We need a floor for the front bay of a tracked robot's hull, one per robot, 2,000 a year. It closes the bay from below and keeps the side walls parallel.

Datum: x forward, z up from the ground. The walls' inner faces are 141 mm apart. M3 screws come through each wall at x = 56 and 86, z = 55.6, driven from outside with no hand inside. Keep the underside at z = 40 or higher so it clears cable covers. The nose plate's flange lies against the same inner wall face; its lower edge runs from (86.5, 73.7) to (103.9, 55.0), and you must stay below that line.

Landing on one wheel loads the plate with 31 N across the hull, pushing or pulling. Students may bolt M3 parts to it. Expect scraping.

The plate is a shallow tray: a flat floor from x = 48 to 100 with its underside at z = 46, and a flange folded up at each wall. It's 1.52 mm stainless 304, laser-cut and powder-coated, since the underside will be scraped bare in places.

The flanges are 15 mm high. At the front they slope down to 8 mm, because a square corner at (100, 61) would run into the nose plate's flange. As cut, the gap is about 3.5 mm.

Pressed-in M3 nuts in 4.2 mm holes, 9.6 mm above the underside, let the wall screws go in from outside. The 31 N bends each fold with 298 N mm over 52 mm, only 15 MPa. Three rows of 3.4 mm slots take students' parts and stop well short of the folds.

CAD program (build123d, mm):

```python
"""Belly plate. x and y are the hull's; z = 0 is the plate's underside, 46 mm above the ground."""

from itertools import pairwise
from build123d import *

CUT, COMMON = Mode.SUBTRACT, Mode.INTERSECT
M3_CLEAR = 3.4
SHEET_T, BEND_R = 1.52, 2
FOLD = SHEET_T + BEND_R
HULL_Y = 72  # outer face of a side plate
INNER_Y = HULL_Y - SHEET_T
BASE_Y = INNER_Y - FOLD  # where the bends of the cross plates begin
CLINCH_HOLE = 4.2
SCREW_DEPTH = 9.6  # height of the side screws above the plate's underside
BELLY_X = (48, 100)
BELLY_FLANGE = [(48, 15, 2), (92, 15, 2), (100, 8, 2)]
BELLY_HOLES = [(56, SCREW_DEPTH), (86, SCREW_DEPTH)]
BELLY_SLOTS = [(a, b) for x in (55, 74, 93) for a, b in (((x, 0), (x, 14)), ((x, 24), (x, 56)))]


def profile(corners, on=Plane.XY):
    """A polygon; a corner's third number is its radius."""
    points = [c[:2] for c in corners]
    if sum(a[0] * b[1] - a[1] * b[0] for a, b in pairwise(points + points[:1])) < 0:
        points.reverse()
    with BuildSketch(on) as sketch:
        Polygon(*points, align=None)
        for x, y, *radius in corners:
            if radius and radius[0]:
                fillet(sketch.vertices().sort_by_distance((x, y, 0))[0], radius[0])
    return sketch.sketch


def holes(d, spots):
    with Locations(*spots):
        Circle(d / 2, mode=CUT)


def slots(ends, width=M3_CLEAR):
    for a, b in ends:
        SlotCenterPoint(((a[0] + b[0]) / 2, (a[1] + b[1]) / 2), b, width, mode=CUT)


def both_sides(ends):
    """Slots of the left half with their mirror images; one that starts on the middle runs across it."""
    flip = lambda p: (p[0], -p[1])
    return [pair for a, b in ends for pair in ([(a, b)] if a[1] == b[1] == 0 else [(flip(b), b)] if a[1] == 0 else [(a, b), (flip(a), flip(b))])]


def mirrored(half):
    return [*half, *((x, -y, *rest) for x, y, *rest in reversed(half))]


def flange(x0, x1, y, corners, spots):
    """The bend and flange that rise from a plate's edge at y, toward +y; corners and the clinch nuts' spots are (x, height over the plate's outer face)."""
    with BuildPart() as fold:
        with BuildSketch(Plane.YZ.offset(x0)):
            with Locations((y, FOLD)):
                Circle(FOLD)
                Circle(BEND_R, mode=CUT)
                Rectangle(FOLD, FOLD, align=(Align.MIN, Align.MAX), mode=COMMON)
        extrude(amount=x1 - x0)
        with BuildSketch(Plane.XZ.offset(-y - FOLD)):
            add(profile([(x0, FOLD), *corners, (x1, FOLD)]))
            holes(CLINCH_HOLE, spots)
        extrude(amount=SHEET_T)
    return fold.part


def cross_plate(face, bend_x, corners, spots):
    """A plate between the sides, with a flange at each of them."""
    side = flange(*bend_x, BASE_Y, corners, spots)
    with BuildPart() as plate:
        extrude(face, SHEET_T)
        add(side)
        mirror(side, Plane.XZ)
    return plate.part


with BuildSketch() as face:
    add(profile(mirrored([(x, BASE_Y) for x in BELLY_X])))
    slots(both_sides(BELLY_SLOTS))

result = cross_plate(face.sketch, BELLY_X, BELLY_FLANGE, BELLY_HOLES)
```
